A square 150 mL bottle of glycol and water stands in the drip tray of a laboratory osmometer, behind a door. Two hoses hang in its open neck, so it mustn't slide or tip when they are moved. We need the part that keeps it in place.

- The bottle is 50 x 50 mm with 9 mm corner radii. Its centre is 72 mm in front of an upright sheet wall, and it lifts straight up.
- The wall has two M4 threads, 68 mm apart and 54 mm above the instrument's floor.
- The tray's rim is 16 mm above the floor. The tray is 73 mm wide and its rim ends 102 mm in front of the wall.
- The chassis has a front lip 105 mm from the wall.
- Fluid lying in the tray should be visible from above.
- Users may lean a hand on the part. It meets glycol and 70% ethanol.
- Quantity: 800 a year.

The tray carries the bottle's weight, so this part only has to surround it. It is a flat plate with a 51 x 51 mm window, 0.5 mm clear of the bottle on each side, and an upstand 48 mm high that is screwed to the wall.

I use clear 3 mm PET sheet, laser cut and bent hot. Fluid in the tray shows through it, and it stands ethanol better than acrylic, which crazes.

The plate's underside is 18 mm above the floor, 2 mm over the tray's rim. At 88 mm wide and 104 mm deep it overlaps the rim at the front and both sides. A plate this long and thin is limp, so a hand on its front edge bends it until it rests on the rim, and the bend is spared the rest of the load. It still clears the chassis lip by 1 mm.

The screw holes are 5.2 mm for M4, because a hot bend doesn't place them exactly.

The part in FreeCAD (millimetres):

```python
"""Bottle holder.

x = 0 is the face of the upright wall, with the bottle toward -x, and y = 0 is the bottle's middle.
z = 0 is the plate's underside, SHELF_Z above the instrument's floor; HOLDER_Z is measured from that floor.
"""

import math

import FreeCAD as App
import Part
from FreeCAD import Vector

X = Vector(1, 0, 0)
LOOSE = {3: 4, 4: 5.2, 5: 6.5}  # screw holes that lie across bends or meet a casting


def pair(half):
    return -half, half


BOTTLE_AT = (-72, 0)
BOTTLE_W = 50
HOLDER_YS = pair(34)
SHELF_Z = 18
HOLDER_Z = 54
HOLDER_T = 3


def upright_edges(shape):
    return [e for e in shape.Edges if e.BoundBox.ZLength > 1]


def bend(start, end, r):
    """A quarter circle about the axis of the bend."""
    middle = Vector(-2 * t + r * math.sqrt(0.5), -44, 2 * t - r * math.sqrt(0.5))
    return Part.Arc(start, middle, end).toShape()


front, t = BOTTLE_AT[0] - 32, HOLDER_T

# side profile of the shelf, the bend and the leg
points = [
    Vector(x, -44, z)
    for x, z in [
        (front, 0),
        (-2 * t, 0),
        (0, 2 * t),
        (0, 48),
        (-t, 48),
        (-t, 2 * t),
        (-2 * t, t),
        (front, t),
    ]
]
profile = Part.Wire([
    Part.makeLine(points[0], points[1]),
    bend(points[1], points[2], 2 * t),
    Part.makeLine(points[2], points[3]),
    Part.makeLine(points[3], points[4]),
    Part.makeLine(points[4], points[5]),
    bend(points[5], points[6], t),
    Part.makeLine(points[6], points[7]),
    Part.makeLine(points[7], points[0]),
])
p = Part.Face(profile).extrude(Vector(0, 88, 0))

# front corners
p = p.makeFillet(5, [e for e in upright_edges(p) if e.CenterOfMass.x < front + 0.01])

# opening for the bottle
w = BOTTLE_W + 1
opening = Part.makeBox(w, w, t + 2, Vector(BOTTLE_AT[0] - w / 2, BOTTLE_AT[1] - w / 2, -1))
p = p.cut(opening.makeFillet(9, upright_edges(opening)))

# screw holes
for y in HOLDER_YS:
    p = p.cut(Part.makeCylinder(LOOSE[4] / 2, t + 2, Vector(-t - 1, y, HOLDER_Z - SHELF_Z), X))

result = p
Part.show(result)
```
